A cable chain's sheet-metal tray runs alongside a steel beam, and this part holds it up. We need 840 a year. Measure from the tray's centre line and the middle of the support. The beam's side wall is 117 mm from that line. The wall is flat from 12 mm above the beam's underside upward, with a rounded corner below. The tray is 140 mm wide and its bottom lies 20 mm above the beam's underside. It's held by four M6 screws from above, 38 mm to each side of the line and 50 mm before and behind the middle. At some supports two tray lengths butt 35 mm from the middle, and both must be held. Each support carries about 50 N of tray, chain and cables, indoors. The part stays on the beam for good.

A flat plate welded to the beam does this without a fold or a gusset. Between the start of the wall's flat and the tray's bottom there are 20 − 12 = 8 mm, so 8 mm S235 fills that height exactly, and the edge to be welded meets flat wall over its whole thickness. It also gives the M6 screws 8 mm of thread, so no nuts are needed under the tray.

The plate is laser cut, 180 mm out from the wall and 155 mm along it. It ends 7 mm short of the tray's outer edge, so nothing sticks out. The length leaves 27.5 mm beyond each row of screws and puts plate under both sides of a butt joint, with one pair of screws in each tray length. The two free corners are rounded to 2 mm. The 50 N load is small for this section.

The part in CadQuery (millimetres):

```python
"""Tray bracket."""

import cadquery as cq

BEAM_W = 300
PLATE_T = 8
PLATE_R = 2
CHAIN_X = -267
BRACKET_REACH = 180
BRACKET_L = 155
CHAIN_SCREW_XS = (-38, 38)
TRAY_SCREW_YS = (-50, 50)
TRAY_SCREWS = [(x, y) for x in CHAIN_SCREW_XS for y in TRAY_SCREW_YS]

plate = (
    cq.Workplane("XY")
    .center(-BEAM_W / 2 - CHAIN_X - BRACKET_REACH / 2, 0)
    .rect(BRACKET_REACH, BRACKET_L)
    .extrude(PLATE_T)
    .edges("|Z and <X")
    .fillet(PLATE_R)
)
holes = cq.Workplane("XY").pushPoints(TRAY_SCREWS).circle(6 / 2).extrude(PLATE_T)  # M6

result = plate.cut(holes)
```
